- Job: on a fixture cell's frame, carry one end of an adjustable bar from which a cart's guide rail hangs.
- Below: a 150 mm square steel tube, 6 mm wall, 10 mm corner radius. Datum: its outer side face and its top.
- Above: the bar, 80 mm wide and 15 mm thick, lying across the tube with its underside 25 mm above the top. Its slot is 11 mm wide and runs from 30 to 140 mm from the datum face. Three such bars, 823 and 1102 mm apart along the tube, are welded to one rail.
- The bar is clamped by M10 screws 35 mm long, and must be able to slide 10 mm outward.
- Load: a badly steered cart pushes the bar along its slot with about 500 N.
- Dry hall, painted frame.
- 72 a year.

The tube's 6 mm wall is thin for an M10 thread that is loosened and reset, so a block of S235 is welded on top to hold the threads. The bar's height fixes it at 25 mm thick. Through a 15 mm bar, a 35 mm screw then has 20 mm of thread.

The pad is 80 mm wide, like the bar, and 126 mm long. It starts 12 mm from the tube's outer face and ends 12 mm short of the other, so it sits on the flat between the corner radii.

Two tapped holes at 45 and 105 mm keep the bar square. They leave the slot 30 mm of travel outward, where 10 is asked. At 15 kN a screw, friction holds 2 × 15 × 0.15 = 4.5 kN against the 0.5 kN push.

It is cut from plate, then drilled and tapped in a jig, so that all six are alike. Across the 11 mm slot a screw has only 0.5 mm each way, and a rail's three bars can't shift singly. So the pads are tacked to the tube while they are screwed to their rail's bars, and welded when the rail is off again.

The model, in build123d:

```python
"""Holder pad."""

from types import SimpleNamespace as Sizes
from build123d import *

HERE = Location()


def corners(width, height, x=0, y=0):
    return [(x + i * width / 2, y + j * height / 2) for i, j in ((-1, -1), (1, -1), (1, 1), (-1, 1))]


HOLDER = Sizes(x=(522, 1345, 2447), width=80, thick=25, bar=15, start=12, pad=126, slot=(110, 11), size=10, screws=(45, 105))
INTO_FACE = (Align.CENTER, Align.CENTER, Align.MAX)


def area_of(points):
    return sum(a[0] * b[1] - b[0] * a[1] for a, b in zip(points, points[1:] + points[:1])) / 2


def outline(points, place=HERE, radius=0):
    with BuildSketch(Plane(place)) as sketch:
        Polygon(*(points if area_of(points) > 0 else points[::-1]), align=None)
        if radius:
            fillet(sketch.vertices(), radius)
    return sketch.sketch


def holes(places, diameter, depth):
    with Locations(*places):
        Cylinder(diameter / 2, depth, align=INTO_FACE, mode=Mode.SUBTRACT)


def plate(points, thick, radius=0):
    extrude(outline(points, HERE, radius), thick)


with BuildPart() as part:
    plate(corners(HOLDER.width, HOLDER.pad, 0, HOLDER.start + HOLDER.pad / 2), HOLDER.thick, 3)
    holes([Pos(0, y, HOLDER.thick) for y in HOLDER.screws], HOLDER.size, HOLDER.thick)

result = part.part
```
